Job: pinch the outer rim of a tweeter's foil diaphragm, and form the outer half of the roof over it. Datum: the foil's flat upper face.

- The foil is 40 mm across and is held outside 35 mm. It lies in a kerb of 40.2 mm bore that rises 1.45 mm above the datum; this part is glued in there.
- Inside 35 mm the foil moves and needs 0.3 mm of air. It is flat to 14.5 mm radius, then slopes down inward by 0.4 mm in 1.3 mm.
- A round plug of 24 mm stands in the middle. The air leaves between it and this part, through a slot of about 120 mm².
- A rubber gasket, 35 mm outside and 29 mm bore, presses from above with its lower face 3 mm up. It must not wander. Beyond it the passage is 28 mm wide.

20,000 a year, with the steel nearby at 80 °C.

An even pinch on thin foil needs a flat, stiff ring that does not creep much when warm. PBT-GF30 does that and moulds to shape, including the contoured roof.

The foot is 40 mm across and drops into the kerb with 0.1 mm a side. Its flat face holds the foil from about 35.4 mm outward. There a 1.2 mm radius leads into a ramp, so the foil bends over a rounded edge. The roof then runs 0.3 mm above the foil and slopes down with it.

The bore is 27 mm: π/4 × (27² − 24²) = 120 mm². It is straight at the slot and then widens to 28 mm at the gasket, to meet the passage above.

The gasket lies in a recess 0.5 mm deep and 35.4 mm across, which keeps it central. The outer wall is 3.5 mm high, with 1 degree of draft. A flat 0.6 mm deep on the rim takes the gate, so its stub cannot foul the kerb.

CAD program (CadQuery, mm):

```python
"""Clamp ring. Pinches the foil's outer rim and roofs the outer half of the chamber; the horn presses on it through the gasket."""

from math import radians, tan
import cadquery as cq

DRAFT = 1
PLAY = 0.2
COIL_D = 25.8
FOIL = 0.05
FOIL_D = 40
FREE_OUT_D = 35
V_W = 3.2
V_TIP_W = 0.6
V_DEPTH = 0.4
RAMP_R = 1.2
CHAMBER, RAMP, SLOT_D, SLOT_H = 0.3, 0.9, 27, 0.5  # air over the foil and its way out
CLAMP_T, GASKET_RECESS, GATE_FLAT = 3.5, 0.5, 0.6
GASKET_D = 35
V_R = (COIL_D - FOIL) / 2
THROAT_D = 28


def lean(height, angle=DRAFT):
    return height * tan(radians(angle))


def chamber_wall(rim_d, end_d, air=CHAMBER):
    """Points that follow half the diaphragm at a distance, from a clamped rim toward the tip of the V."""
    way = 1 if rim_d > end_d else -1
    shoulder = V_R + way * V_W / 2
    drop = abs(shoulder - end_d / 2) * 2 * V_DEPTH / (V_W - V_TIP_W)
    return [(rim_d / 2, 0), (rim_d / 2 - way * RAMP, air), (shoulder, air), (end_d / 2, air - drop)]


recess, floor = GASKET_D / 2 + PLAY, CLAMP_T - GASKET_RECESS
section = [
    *chamber_wall(FREE_OUT_D, SLOT_D), (SLOT_D / 2, SLOT_H), (THROAT_D / 2, floor), (recess, floor),
    (recess + GASKET_RECESS, CLAMP_T), (FOIL_D / 2 - lean(CLAMP_T), CLAMP_T), (FOIL_D / 2, 0),
]
gate = (
    cq.Workplane("XZ", origin=(0, FOIL_D / 2 - GATE_FLAT, 0))
    .rect(FOIL_D, 3 * CLAMP_T)
    .extrude(-2 * GATE_FLAT)
)
clamp = (
    cq.Workplane("XZ")
    .polyline(section).close()
    .revolve(360, (0, 0, 0), (0, 1, 0))
    .edges("%CIRCLE")
    .filter(lambda e: abs(e.radius() - FREE_OUT_D / 2) < 1e-4)
    .fillet(RAMP_R)
    .cut(gate)
)

result = clamp
```
